Waste pipework under a solvent bench hangs from two 38 mm square rails, one at the front and one at the back. I want one bracket that suits both, 80 a year.

Measure from the rail's centre height, its inner face, and the midpoint between two M5 threads that lie 24 mm apart in that face.

At the front the pipe runs along the rail, 219 mm down, its near side 35 mm from the face. At the back it runs square to the rail, 238 mm down; its near side is 47.5 mm to the left of the midpoint, as you face the rail's inner face. Both pipes are 19.05 mm and are held by M6 U bolts with legs 26 mm apart.

Allow for all the wet pipework, 50 N, on one bracket. It must also earth the pipes to the frame, metal to metal, in solvent vapour.

The two pipes need two seats at right angles, and a bent channel has both. Its 70 mm flange lies against the rail. Its 35 mm web stands square to the rail, 47.5 mm from the midpoint of the threads, and seats the rear pipe. Its 25 mm lip is parallel to the rail with its outer face 35 mm away, and seats the front pipe. Both pairs of U-bolt holes are in every bracket, each at its own pipe's height, and each rail uses one pair.

The channel is 275 mm long, from 12 mm above the rail's centre to 263 mm below it, which leaves metal under the lowest hole.

It is 2 mm 304, laser cut and bent twice. All the holes are 6.6 mm, so the M5 screws have some room for adjustment. The steel is passivated and left unpainted, because paint would break the earth path.

CAD program (OpenSCAD, mm):

```openscad
// Pipe stay.

$fn = 96;

DEPTH = 965;
SHEET = 1.5;
PLATE = 2;
BEND_R = 2;
FLANGE = 25;
BRIM = 15;
TOE_Y = 105;
BACK_Y = DEPTH - SHEET;
CLEAR_6 = 6.6;
TUBE = 38;
RAIL_YS = [TOE_Y + SHEET + TUBE / 2, BACK_Y - TUBE / 2];
RAIL_Z = 384;
BATH_AT = [-345, 450];
SINK_AT = [385, 440];
DRAIN_XS = [BATH_AT[0], (BATH_AT[0] + SINK_AT[0]) / 2, SINK_AT[0]];
PIPE_D = 19.05;
VALVE_Z = 270;
VALVE_SEAT = 25;
TEE_SEAT = 22;
SPOOL_L = 58;
SWING = 77;
OUTLET_FALL = 1.5;
STAY = [70, 35, 275];
STAY_TOP = 12;
STAY_XS = [-12, 12];
U_BOLT_R = 13;
VALVE_Y = RAIL_YS[0] + TUBE / 2 + STAY[1] + PIPE_D / 2;
OUTLET_X = DRAIN_XS[1] - SWING;
HEADER_Z = VALVE_Z - VALVE_SEAT - SPOOL_L - TEE_SEAT;
STAY_X = -OUTLET_X - PIPE_D / 2;
eps = 0.01;

function outlet_z(y) = HEADER_Z - (y - VALVE_Y) * tan(OUTLET_FALL);

// Area within the bends, from x = -length to the web, with corners of radius r
module bent(r, length) {
    centre = BEND_R + PLATE;
    hull() {
        for (y = [centre, STAY[1] - centre])
            translate([-centre, y]) circle(r);
        translate([-length, centre - r])
            square([1, STAY[1] - 2 * (centre - r)]);
    }
}

// Section of the bent sheet
module folded() {
    difference() {
        bent(BEND_R + PLATE, STAY[0]);
        bent(BEND_R, STAY[0] + eps);
        // The far flange is shorter
        translate([-STAY[0] - eps, STAY[1] / 2])
            square([STAY[0] - FLANGE + eps, STAY[1]]);
    }
}

module hole() {
    translate([0, 0, -eps])
        cylinder(d = CLEAR_6, h = PLATE + 2 * eps);
}

module stay_holes() {
    for (y = [-U_BOLT_R, U_BOLT_R])
        translate([0, y, 0]) hole();
}

// A channel that hangs from a rail. It holds the pipework, and earths it to the frame, metal to metal.
// y = 0 is the rail's inner face and z = 0 its centre height, but x = 0 is the web's outer face:
// the midpoint of the two threads is at x = -47.5
difference() {
    translate([0, 0, STAY_TOP - STAY[2]])
        linear_extrude(height = STAY[2]) folded();

    // U-bolt of the front pipe (the header), in the lip
    translate([-BRIM, STAY[1], HEADER_Z - RAIL_Z])
        rotate([90, 0, 0]) stay_holes();

    // U-bolt of the back pipe (the outlet), in the web
    translate([0, STAY[1] / 2, outlet_z(RAIL_YS[1] - (TUBE + STAY[1]) / 2) - RAIL_Z])
        rotate([0, -90, 0]) rotate([0, 0, 90]) stay_holes();

    // Screws to the rail
    for (x = STAY_XS)
        translate([x - STAY_X, 0, 0])
            rotate([-90, 0, 0]) hole();
}
```
